Design the lower half of the grip that holds a drone's arm in its plastic body. Measure x outward from the body's centre along the arm, and z up from the arm's axis.

- The arm is a 35 mm tube with a 29 mm bore. Its inner end lies at x = 72.5 and must be located there. Motor leads leave the bore through a rubber grommet, whose lip, 31 mm across and 2 mm thick, lies on the tube's inner end.
- The upper half starts at z = 0.5 and has 4.4 mm holes at x = 79 and 126, y = ±23. It bears on the tube at these two x.
- The body's floor has pads at z = −22, 3 mm thick, with 7.2 mm holes at the same four places.
- A circuit board reaches x = 63, and a rubber collar round the arm starts at x = 132.

A rotor lifts with 147 N at x = 696. That puts 1.8 kN down on this half at x = 79 and 1.9 kN up on the upper half at x = 126. The floor takes up to 1.9 kN along the arm. Some spray gets in. We need 12,000 a year.

Screws have to stay tight here, and plastic would creep under them. The cradle is therefore metal, and at 12,000 a year it is die-cast in A380, with 1.5° of draft.

Two saddles, 6 mm wide at the back, stand at x = 79 and 126, where the load enters. A 3 mm web and two side rails join them and back them up. Four bosses are tapped M4 from both ends: the upper half's screws pull from above and the body's from below, so there are no loose nuts. The top stops at z = −0.5, and the 1 mm gap lets the screws squeeze the tube.

Four 7 mm spigots fill the pads' 3 mm depth and carry 1.9 kN / 4 = 475 N each in shear, which the screws then don't see.

A stop at the inner end locates the tube. It reaches z = −16, which catches the wall but stays 0.5 mm below the grommet's lip at −15.5, clear of the leads. A 12 mm hole drains the web.

CAD program (build123d, mm):

```python
"""Root cradle."""

from functools import cache
from math import cos, radians, sin, tan
from build123d import *

DRAFT = 0.6  # ribs, bores and short walls of all mouldings
ARM_D = 35
ARM_FACE = 141.7
SADDLES, CLAMP_BACK = (79, 126), 22  # where the stub is gripped; half the height of cradle and clamp
CLAMP_SCREWS = [(r, s * 23) for r in SADDLES for s in (1, -1)]
PAD_T = 3
CAST_DRAFT, CLAMP_GAP, SADDLE_WALL, CLAMP_BOSS, CLAMP_RAIL = 1.5, 1, 6, 9.6, (2.6, 14)  # rail: thickness, depth
CLAMP_SIDE = CLAMP_SCREWS[0][1] + CLAMP_BOSS / 2  # the rails are flush with the bosses
CLAMP_WEB, CLAMP_WEB_LIP, CLAMP_WEB_HOLE, CLAMP_WEB_BLEND = 3, 4.5, 12, 1  # across the back: thickness, reach past the screws, drain, inside corners
SPIGOT_D = 7
SPIGOT_DRAFT = 2.5
STUB_STOP = (2.5, 12, -16)
HINGE_AT = 295
STUB_LENGTH = 216
STUB_END = -6.5
Z = Vector(0, 0, 1)
ADD = Mode.ADD
CUT = Mode.SUBTRACT


def slope(angle):
    return tan(radians(angle))


def peg(at, along, d, length, draft=0, mode=ADD):
    """A round boss or hole that narrows by its draft on the way."""
    with Locations(Plane(at, z_dir=along)):
        seat = (Align.CENTER, Align.CENTER, Align.MIN)
        if draft:
            Cone(d / 2, d / 2 - length * slope(draft), length, align=seat, mode=mode)
        else:
            Cylinder(d / 2, length, align=seat, mode=mode)


def shape(plane, points, corner=0):
    with BuildSketch(plane) as sketch:
        Polygon(*points, align=None)
        if corner:
            fillet(sketch.vertices(), corner)
    return sketch.sketch


def panel(plane, xs, ys, corner=0):
    (x0, x1), (y0, y1) = sorted(xs), sorted(ys)
    return shape(plane, [(x0, y0), (x1, y0), (x1, y1), (x0, y1)], corner)


def both(size):
    return -size, size


def rise(sketch, along, length, draft=DRAFT, mode=ADD):
    """A wall or pocket that narrows by its draft on the way, or widens by a negative one."""
    walls = []
    for face in sketch.faces():
        rim, way = face.outer_wire(), along
        if draft < 0:
            rim, way = rim.offset_2d(-length * slope(draft), Kind.INTERSECTION).translate(along * length), -along
        foot = Plane(Face(rim).center(), z_dir=Face(rim).normal_at())
        wall = extrude(Face(rim.moved(foot.location.inverse())), length, taper=abs(draft), mode=Mode.PRIVATE).solid()
        walls.append((wall if foot.z_dir.dot(way) > 0 else wall.mirror(Plane.XY)).moved(foot.location))
    add(walls, mode=mode)


def drill(holes):
    """Holes that are cut after moulding or sawing: place, direction, diameter, depth, and the pitch of a tapped one."""
    for at, along, d, depth, *pitch in holes:
        peg(at, along, d, depth, mode=CUT)


@cache
def clamp_half(spigot):
    """Two saddles between two rails, under a web, drawn above the tube; the cradle is its mirror image below. Its spigots stand in the body's pads, and hand them the load along the arm."""
    (r0, t), (r1, _) = CLAMP_SCREWS[0], CLAMP_SCREWS[-1]
    back, depth, flank = Plane.XY.offset(CLAMP_BACK), CLAMP_BACK - CLAMP_GAP / 2, 3 * CAST_DRAFT
    with BuildPart() as part:
        rise(panel(back, (r0 - CLAMP_WEB_LIP, r1 + CLAMP_WEB_LIP), both(t + CLAMP_WEB_LIP), CLAMP_WEB_LIP), -Z, CLAMP_WEB, CAST_DRAFT)
        peg(((r0 + r1) / 2, 0, CLAMP_BACK), -Z, CLAMP_WEB_HOLE, CLAMP_WEB, -flank, CUT)
        for r in SADDLES:
            rise(panel(back, (r - SADDLE_WALL / 2, r + SADDLE_WALL / 2), both(t)), -Z, depth, CAST_DRAFT)
        for s in (1, -1):
            rise(panel(back, (r0, r1), (s * CLAMP_SIDE, s * (CLAMP_SIDE - CLAMP_RAIL[0]))), -Z, CLAMP_RAIL[1], CAST_DRAFT)
        with Locations(*CLAMP_SCREWS):
            peg((0, 0, CLAMP_BACK), -Z, CLAMP_BOSS, depth, CAST_DRAFT)
            peg((0, 0, CLAMP_BACK), Z, SPIGOT_D, spigot, SPIGOT_DRAFT)
        near, floor, far = part.faces().filter_by(Plane.XY).filter_by_position(Axis.Z, CLAMP_BACK - CLAMP_WEB - 0.1, CLAMP_BACK - 0.1).sort_by(Axis.X)
        fillet(floor.outer_wire().edges() + [near.edges().sort_by(Axis.X)[-1], far.edges().sort_by(Axis.X)[0]], CLAMP_WEB_BLEND)
        with BuildSketch(Plane.YZ) as seat:  # its flanks open toward the split
            y, z, mouth = ARM_D / 2 * cos(radians(flank)), ARM_D / 2 * sin(radians(flank)), ARM_D / 2 / cos(radians(flank))
            with BuildLine():
                ThreePointArc((y, z), (0, ARM_D / 2), (-y, z))
                Polyline((-y, z), (-mouth, 0), (mouth, 0), (y, z))
            make_face()
        extrude(seat.sketch, ARM_FACE, mode=CUT)
    return part.part


CRADLE_HOLES = [((r, t, z), way, 4, 11, 0.7) for r, t in CLAMP_SCREWS for z, way in ((-CLAMP_GAP / 2, -Z), (-CLAMP_BACK - PAD_T, Z))]
holes = CRADLE_HOLES

# Tapped for the clamp's screws above and the body's below, so that no plastic lies under a tightened screw. The stub ends at its stop
(thick, width, top), middle = STUB_STOP, -(CLAMP_BACK + PAD_T) / 2
back, face = Plane.XY.offset(-CLAMP_BACK), HINGE_AT + STUB_END - STUB_LENGTH - 0.1
r0, t0 = CLAMP_SCREWS[0]
apron = [(r0, t0), (r0 - SADDLE_WALL / 2, t0), (face - thick, width / 2)]  # the web runs out to the stop without a notch
with BuildPart() as part:
    add(clamp_half(PAD_T).mirror(Plane.XY))
    rise(panel(back, (face - thick, face), both(width / 2)), Z, top + CLAMP_BACK, SPIGOT_DRAFT)
    rise(shape(back, apron + [(x, -y) for x, y in reversed(apron)]), Z, CLAMP_WEB, SPIGOT_DRAFT)
    with Locations(*CLAMP_SCREWS):
        for way in (Z, -Z):
            peg((0, 0, middle), way, 2.6, -middle, -CAST_DRAFT, CUT)
    drill(holes)
    if holes:
        drill([((r, t, 0), -Z, 3.3, CLAMP_BACK + PAD_T) for r, t in CLAMP_SCREWS])

result = part.part
```
